Three equal drives move the arm of a remote handling robot. In each, a gearmotor turns a worm through one pair of spur gears. Design the motor's gear.

- Motor shaft: 18 mm nominal, ground to 18.02 mm where the gear sits, with a parallel key 6 x 6 x 12.
- Mating gear: module 2, 36 teeth, 20° pressure angle, 14 mm wide, hardened.
- Shaft centres: 58 mm.
- The gear must sit on the shaft without play, since the arm reverses often.
- Torque: 30 N m at 66 rpm in normal work, and 57 N m when the drive's clutch slips.
- It runs in grease under a closed cover, in short moves.
- Fifteen are needed a year.

Centres of 58 mm with a 36-tooth mate of module 2 leave 2 × 58 / 2 − 36 = 22 teeth. The face matches the mate's 14 mm.

At 57 N m the tooth force is 57 / 0.022 = 2,590 N. With a form factor of 0.33 the root stress is 2,590 / (14 × 2 × 0.33) = 280 MPa. That, and the hardened mate, call for 42CrMo4 with hardened teeth. The blank is turned and hobbed, so fifteen a year need no special tooling.

The bore is ground after hardening to 17.98 mm, 0.04 mm under the shaft, for a firm press fit, and chamfered at both ends to start it. The press fit and a broached keyway carry the torque together. Between the keyway's corners and the tooth root 7.3 mm of steel remain. The teeth are thinned by 0.2 mm for running play. The gear is a plain disc without a hub, because the key is shorter than the face.

The part in build123d (millimetres):

```python
"""Pivot pinion."""

import math
from functools import cache
from build123d import *

def polar(radius, angle, centre=(0, 0)):
    return centre[0] + radius * math.cos(math.radians(angle)), centre[1] + radius * math.sin(math.radians(angle))


def both(size):
    return -size, size


PRESS = 0.02
LEAD_IN = 0.5
GEAR_FACE = 14
GEAR_SEAT = 18
SPUR_MODULE = 2
BACKLASH = 0.2
PIVOT_TEETH = (22, 36)
AXES = {"x": Vector(1, 0, 0), "y": Vector(0, 1, 0), "z": Vector(0, 0, 1)}
ORIGIN = [Location()]


def frame(origin, z_dir, x_dir=None):
    z_dir = Vector(z_dir).normalized()
    return Location(Plane(origin, x_dir=x_dir or ((0, 1, 0) if abs(z_dir.X) > 0.9 else Vector(1, 0, 0) - z_dir * z_dir.X), z_dir=z_dir))


def spots(normal, level, points=((0, 0),), centre=(0, 0)):
    """Places on the face that looks along normal ("+x" to "-z"); points give the other two coordinates, in order."""
    k = "xyz".index(normal[1])
    moved = [[u + centre[0], v + centre[1]] for u, v in points]
    return [frame((*p[:k], level, *p[k:]), AXES[normal[1]] * (1 if normal[0] == "+" else -1)) for p in moved]


def outline(*corners):
    """A sketch through corners (u, v), or (u, v, radius) where the corner is rounded."""
    ends = []
    for k, corner in enumerate(corners):
        here = Vector(corner[:2])
        back, on = ((Vector(corners[(k + step) % len(corners)][:2]) - here).normalized() for step in (-1, 1))
        radius, half = corner[2] if len(corner) > 2 else 0, math.acos(back.dot(on)) / 2
        reach = radius / math.tan(half)
        ends.append((here + back * reach, radius and here + (back + on).normalized() * (radius / math.sin(half) - radius), here + on * reach))
    with BuildSketch(mode=Mode.PRIVATE) as sketch:
        with BuildLine():
            for (start, middle, end), after in zip(ends, ends[1:] + ends[:1]):
                if middle:
                    ThreePointArc(start, middle, end)
                if (after[0] - end).length > 1e-6:
                    Line(end, after[0])
        make_face()
    return sketch.sketch


def rectangle(u0, u1, v0, v1, radius=0):
    return outline((u0, v0, radius), (u1, v0, radius), (u1, v1, radius), (u0, v1, radius))


def pad(axis, start, end, sketch, mode=Mode.ADD):
    """Extrudes a sketch along an axis; the sketch's u and v are the other two coordinates, in order."""
    plane = {"x": Plane.YZ.offset(start), "y": Plane.XZ.offset(-start), "z": Plane.XY.offset(start)}[axis]
    extrude(plane * sketch, amount=end - start, dir=AXES[axis], mode=mode)


def pocket(axis, start, end, sketch):
    pad(axis, start, end, sketch, Mode.SUBTRACT)


def broken(profile):
    """The corners (radius, z) of a profile of (diameter, z), or (diameter, z, chamfer)."""
    corners, out = [Vector(p[0] / 2, p[1]) for p in profile], []
    for k, p in enumerate(profile):
        beside = (corners[k - 1], corners[(k + 1) % len(corners)]) if len(p) > 2 else ()
        out += [corners[k] + (other - corners[k]).normalized() * p[2] for other in beside] or [corners[k]]
    return [(round(p.X, 4), round(p.Y, 4)) for p in out]


def turned(profile, places=ORIGIN, mode=Mode.ADD):
    """Revolves a profile about z, at each place."""
    with BuildPart(mode=Mode.PRIVATE) as body:
        with BuildSketch(Plane.XZ):
            Polygon(*broken(profile), align=None)
        revolve(axis=Axis.Z)
    with Locations(*places):
        add(body.part, mode=mode)


def hole(places, *steps):
    """Cuts a hole of (diameter, depth) steps at each place."""
    turned([(0, 0), *[(d, -depth) for d, depth in steps], *[(0, -steps[-1][1])] * bool(steps[-1][0])], places, Mode.SUBTRACT)


KEYS = {15: (5, 5, 3, 2.3), 18: (6, 6, 3.5, 2.8), 19: (6, 6, 3.5, 2.8), 20: (6, 6, 3.5, 2.8)}


def keyway(shaft, start, end):
    pocket("z", start, end, rectangle(0, shaft / 2 + KEYS[shaft][3], *both(KEYS[shaft][0] / 2)))


def gear_outline(module, teeth, helix=0):
    """Involute teeth of 20 degrees, the first on +x."""
    lean = math.cos(math.radians(helix))
    pitch_r, pressure = module * teeth / 2 / lean, math.atan(math.tan(math.radians(20)) / lean)
    base, tip, root = pitch_r * math.cos(pressure), pitch_r + module, pitch_r - 1.25 * module
    involute = lambda angle: math.tan(angle) - angle
    half = lambda r: math.degrees((math.pi / 2 * module / lean - BACKLASH) / (2 * pitch_r) + involute(pressure) - involute(math.acos(min(base / r, 1))))
    radii, step = [max(base, root) + (tip - max(base, root)) * (k / 4) ** 1.5 for k in range(5)], 360 / teeth
    edges = []
    for k in range(teeth):
        flank = lambda side: [Edge.make_line(polar(root, k * step + side * half(root)), polar(base, k * step + side * half(root)))] if root < base else []
        rise, fall = (Edge.make_spline([Vector(polar(r, k * step + side * half(r))) for r in radii]) for side in (-1, 1))
        land = Edge.make_three_point_arc(*[polar(tip, k * step + side * half(tip)) for side in (-1, 0, 1)])
        floor = Edge.make_three_point_arc(*[polar(root, k * step + a) for a in (half(root), step / 2, step - half(root))])
        edges += [*flank(-1), rise, land, fall, *flank(1), floor]
    return Face(Wire(edges))


def gear_bore(diameter, start, end):
    hole(spots("+z", end), (diameter + 2 * LEAD_IN, 0), (diameter, LEAD_IN), (diameter, end - start - LEAD_IN), (diameter + 2 * LEAD_IN, end - start))


def keyed_gear(teeth, bore):
    with BuildPart() as gear:
        pad("z", 0, GEAR_FACE, gear_outline(SPUR_MODULE, teeth))
        gear_bore(bore - PRESS, 0, GEAR_FACE)
        keyway(bore, 0, GEAR_FACE)
    return gear.part


@cache
def make_pivot_pinion():
    return keyed_gear(PIVOT_TEETH[0], GEAR_SEAT)


result = make_pivot_pinion()
```
